A robot's neck post nods about a level axis and needs a toothed piece on its side to be driven by. Datum: where that axis crosses the upright one; x along the level axis, y back, z up, post upright.

The post's flat side is at x 11 and a fixed cheek begins at x 16. The cheek's bearing, 14 mm across and on the level axis, stands out of it to x 15.5. On the flat are a trunnion of 8.96 mm on the axis, a 2.5 mm dowel at y 9, z −2, and M2 threads at y ±3.5, z −9.5. The pinion has 28 teeth, module 0.8, 20°, and lies 33.6 mm from the axis, 53° below the rearward direction. The ratio is 2:1.

Working travel is ±20°, with a hard stop at 23°: the cheek has an arc slot at 17.5 mm radius, centred on the same direction, for a 5.5 mm screw head. A fixed ring of 28.5 mm radius surrounds the upright axis from z −5.5 to 0. Torque peaks at 1.4 N·m. 100 a year.

With 46° of travel a full wheel is wasted, and it would fill the space round the post. I keep 70° of a 56-tooth wheel. At either stop 12° remains beyond the mesh, nearly two teeth.

There are 5 mm between post and cheek, so the sector is 4 mm thick and runs 1 mm clear of the cheek. Its hub passes the bearing with only 0.5 mm. At 1.4 N·m the teeth carry 63 N, or 63 / (4 × 0.8 × 0.41) = 48 MPa. The stop screw also has its thread in these 4 mm. Both point to steel, here C45, blackened.

A 9 mm hole on the trunnion centres the teeth on the axis. The dowel takes the torque: 1.4 / 0.0092 = 152 N, which is 31 MPa in shear. The two M2 screws, sunk flush in a lobe below the hub, only hold the sector down.

The fixed ring is close too. The tooth tips reach 23.2 mm at x 15, which is 27.6 mm from the upright axis, so they pass the ring with 0.9 mm. A thicker sector would come closer still.

The part in CadQuery (millimetres):

```python
"""Tilt sector. Here x points back and y up; z runs outward along the level axis, from 0 on the post's flat (the brief's x 11)."""

import math
import cadquery as cq

M3 = 3
CLEAR_M2 = 2.4
SMALL_DOWEL = (2.5, 6)
SNUG = 0.02
SINK_M2_D = 4.2
SECTOR_SINK = 2.2
MODULE = 0.8
WHEEL_TEETH = 56
BACKLASH = 0.1
PRESSURE_ANGLE = 20
TILT_STOP_R = 17.5
TRUNNION_D = 9
MESH_ANGLE, SECTOR_H, SECTOR_SPAN, SECTOR_HUB, SECTOR_LOBE = -53, 4, 35, 6.5, (-8, -10.5)
SECTOR_SCREWS, SECTOR_DOWEL = [(-3.5, -9.5), (3.5, -9.5)], (9, -2)


def polar(r, angle):
    return r * math.cos(math.radians(angle)), r * math.sin(math.radians(angle))


TILT_STOP = polar(TILT_STOP_R, MESH_ANGLE)


def gear_outline(teeth):
    """An involute spur gear with a tooth on +x."""
    pitch_r = MODULE * teeth / 2
    base_r, root_r, tip_r = pitch_r * math.cos(math.radians(PRESSURE_ANGLE)), pitch_r - 1.25 * MODULE, pitch_r + MODULE
    involute = lambda r: math.degrees(math.tan(a := math.acos(min(base_r / r, 1))) - a)
    half = lambda r: 90 / teeth - math.degrees(BACKLASH / 2 / pitch_r) + involute(pitch_r) - involute(r)
    low_r, step = pitch_r - MODULE * 0.85, 360 / teeth
    outline = cq.Workplane("XY").moveTo(*polar(low_r, -half(low_r)))
    for k in range(teeth):
        mid = 360 * k / teeth
        outline = (
            outline
            .threePointArc(polar(pitch_r, mid - half(pitch_r)), polar(tip_r, mid - half(tip_r)))
            .lineTo(*polar(tip_r, mid + half(tip_r)))
            .threePointArc(polar(pitch_r, mid + half(pitch_r)), polar(low_r, mid + half(low_r)))
            .threePointArc(polar(root_r, mid + step / 2), polar(low_r, mid + step - half(low_r)))
        )
    return outline.close()


def sector_blank(radius):
    """The sector's blank: a fan out to this radius, with a hub and a lobe for its screws."""
    low, high = MESH_ANGLE - SECTOR_SPAN, MESH_ANGLE + SECTOR_SPAN
    return (
        cq.Workplane("XY")
        .moveTo(*polar(radius, low))
        .threePointArc(polar(radius, MESH_ANGLE), polar(radius, high))
        .lineTo(*polar(SECTOR_HUB, high + 80))
        .threePointArc(polar(SECTOR_HUB, 110), polar(SECTOR_HUB, 160))
        .lineTo(*SECTOR_LOBE)
        .close()
        .extrude(SECTOR_H)
        .edges("|Z").edges("<X").fillet(4)
    )


gear = gear_outline(WHEEL_TEETH).extrude(SECTOR_H).rotate((0, 0, 0), (0, 0, 1), MESH_ANGLE)

result = (
    sector_blank(MODULE * (WHEEL_TEETH / 2 + 1) + 0.05)
    .intersect(gear)
    .faces(">Z").workplane(origin=(0, 0, 0))
    .pushPoints([(0, 0)]).hole(TRUNNION_D)
    .pushPoints([SECTOR_DOWEL]).hole(SMALL_DOWEL[0] + SNUG)
    .pushPoints(SECTOR_SCREWS).cboreHole(CLEAR_M2, SINK_M2_D, SECTOR_SINK)
    .pushPoints([TILT_STOP]).hole(M3)
)
```
